Two upright plates on an excavator's turret hold the boom's foot and the base of the boom's cylinder between them.

Datum: the slewing axis (x to the rear) and the top of the base plate that the part is welded to.
- The foot pin, 25 mm, lies at x = -127, height 161 mm.
- The cylinder's pin, 25 mm, lies at x = 153, height 218 mm.
- A 5 mm peg stands 20 mm behind each pin, and a 50 mm cap covers each pin's end.
- The base plate runs from x = -141 to 185.
- Two 12 mm hoses in a rubber sleeve for a 56 mm hole cross one plate at x = -15, height 70 mm.
- The cylinder pushes with up to 18.8 kN, shared by both plates.
- Outdoors.
- 80 a year.

Each plate takes half the push, 9.4 kN, in a 25 mm hole. At 10 mm thick the pressure there is 9,400 / (25 × 10) = 38 MPa, low for S355.

The outline follows the two pins. About 26 mm of steel stays round each hole, so that the caps bear fully on the plate. From there it runs down to the base plate over 294 mm, which gives a long weld against the tipping pull of the boom.

The hoses' 56 mm hole is in both plates, though only one needs it, so that one laser program serves left and right. The peg holes are too small to cut well at this thickness and are drilled. The pin holes are reamed in line after both plates are welded to the base, because welding would pull finished holes out of line. Powder coating comes last, with the pin and peg holes plugged: a coat 0.08 mm thick would narrow the pin holes by 0.16 mm, and the pins would not go in.

CAD program (CadQuery, mm):

```python
"""Bracket cheek. x runs to the rear from the slewing axis; y runs up from the ground, so the top of the base plate is at y = BRACKET_Z = 630."""

import cadquery as cq

PIN_D = 25
PEG_D = 5
PEG_R = 20
FORK_T = 10
RISER_Z = 485
FOOT_RING_T = 8
PEDESTAL_H = 47
TOP_RING_T = 12
WALL_Z = RISER_Z + FOOT_RING_T
RING_Z = WALL_Z + PEDESTAL_H + TOP_RING_T
RING_H = 44
RING_STEP = 6
SEAT_RING_T = 6
DISC_T = 12
DISC_Z = RING_Z + RING_STEP + RING_H + SEAT_RING_T
TURRET_Z = DISC_Z + DISC_T
BRACKET_Z = TURRET_Z + FORK_T
BRACKET_OUTLINE = [(-141, BRACKET_Z), (-143, 680, 10), (-187, 735, 3), (-158, 743, 4), (-170, 822, 28), (165, 890, 10), (195, 862, 10), (153, BRACKET_Z)]
HOSE_HOLE_AT = (-15, 700)
HOSE_HOLE = 56
FOOT, BOOM_ANCHOR = (-127, 791), (153, 848)


def plate(corners, thickness):
    """A plate inside corners (x, y) or (x, y, radius)."""
    body = cq.Workplane("XY").polyline([c[:2] for c in corners]).close().extrude(thickness)
    for x, y, radius in (c for c in corners if len(c) == 3):
        corner = cq.selectors.NearestToPointSelector((x, y, thickness / 2))
        body = body.edges("|Z").edges(corner).fillet(radius)
    return body


def pin_holes(*places):
    """In a fork: each pin's hole, and toward +x that of its keeper's peg."""
    pins = cq.Workplane("XY").pushPoints(places).circle(PIN_D / 2).extrude(FORK_T)
    pegs = (
        cq.Workplane("XY")
        .pushPoints([(x + PEG_R, y) for x, y in places])
        .circle(PEG_D / 2)
        .extrude(FORK_T)
    )
    return pins.union(pegs)


hose_hole = cq.Workplane("XY").moveTo(*HOSE_HOLE_AT).circle(HOSE_HOLE / 2).extrude(FORK_T)

result = plate(BRACKET_OUTLINE, FORK_T).cut(pin_holes(FOOT, BOOM_ANCHOR)).cut(hose_hole)
```
